- An operator turns this part by hand to set the force of a welding electrode. It presses on the upper end of a coil spring.
- Spring: 9 mm outside, 41.5 mm free length, 3.9 N/mm. It stands inside a tube, its foot 28 mm below the tube's upper end (datum).
- Tube: M16 x 1 outside thread, running 20 mm down from the datum, with 2 mm of run-out below. A locking ring 4 mm high needs the thread's lower end.
- Setting range: 0 to 10 mm of spring compression at rest. The electrode's stroke adds up to 5 mm, so the load is 59 N at most.
- A spindle of 8 mm diameter turns with the tube, its axis 15 mm from the tube's.
- Water hoses are near, and a leak is possible.
- The tube is live with the electrode: pulses of 30 V, 10 ms at most. A like tube of the other pole stands on the spindle's other side, also 15 mm from its axis.
- 400 a year.

Zero compression puts the pressing face 41.5 - 28 = 13.5 mm above the tube's end; 10 mm puts it at 3.5 mm. A cap with an inside depth of 19.5 mm covers both. At the soft end it still holds about five turns of thread. At the hard end it reaches 16 mm down, which leaves the ring its 4 mm.

The M16 x 1 thread is 17 mm deep, so the tube never meets its end. One turn changes the force by 3.9 N, easy to count. A floor of 2.5 mm carries the 59 N.

The outside is 20 mm, knurled for the fingers. More wouldn't fit: the spindle is 1 mm away. At 22 mm the knob is as high as depth and floor need.

It is turned from 303 bar, which cuts freely and withstands a water leak, and passivated. Both rims are chamfered for the hand. The bare metal is live during a weld, but 30 V for 10 ms does a hand no harm, and 1 mm of air insulates it from the spindle.

The model, in build123d:

```python
"""Force knob, as it stands in use. z = 0 is its open lower rim, 6 to 16 mm below the tube's upper end."""

from build123d import *

UP = Vector(0, 0, 1)
CUT = Mode.SUBTRACT
KNOB_D = 20
KNOB_H = 22
KNOB_FLOOR = 2.5


def rods(d, points, way, length, mode=Mode.ADD):
    with Locations(*[Plane(p, z_dir=way) for p in points]):
        Cylinder(d / 2, length, align=(Align.CENTER, Align.CENTER, Align.MIN), mode=mode)


def holes(d, points, way, depth):
    rods(d, points, way, depth, CUT)


def outline(points, plane=Plane.XY, radii=None):
    """A polygon; radii maps the numbers of corners to their radius."""
    with BuildSketch(plane) as sketch:
        Polygon(*points, align=None)
        for k, radius in (radii or {}).items():
            fillet(sketch.vertices().sort_by_distance((*points[k], 0))[0], radius)
    return sketch.sketch


def turned(points, mode=Mode.ADD):
    """Revolves (diameter, z) points about Z."""
    revolve(outline([(d / 2, z) for d, z in points], Plane.XZ), Axis.Z, mode=mode)


KNOB_THREAD = 16
KNOB_OUTLINE, KNOB_TAPPED = [(KNOB_D - 1, 0), (KNOB_D, 0.5), (KNOB_D, KNOB_H - 0.8), (KNOB_D - 1.6, KNOB_H)], 17

with BuildPart() as knob:
    turned([(0, 0), *KNOB_OUTLINE, (0, KNOB_H)])
    holes(KNOB_THREAD, [(0, 0, 0)], UP, KNOB_TAPPED)
    holes(KNOB_THREAD - 1, [(0, 0, 0)], UP, KNOB_H - KNOB_FLOOR)

result = knob.part
```
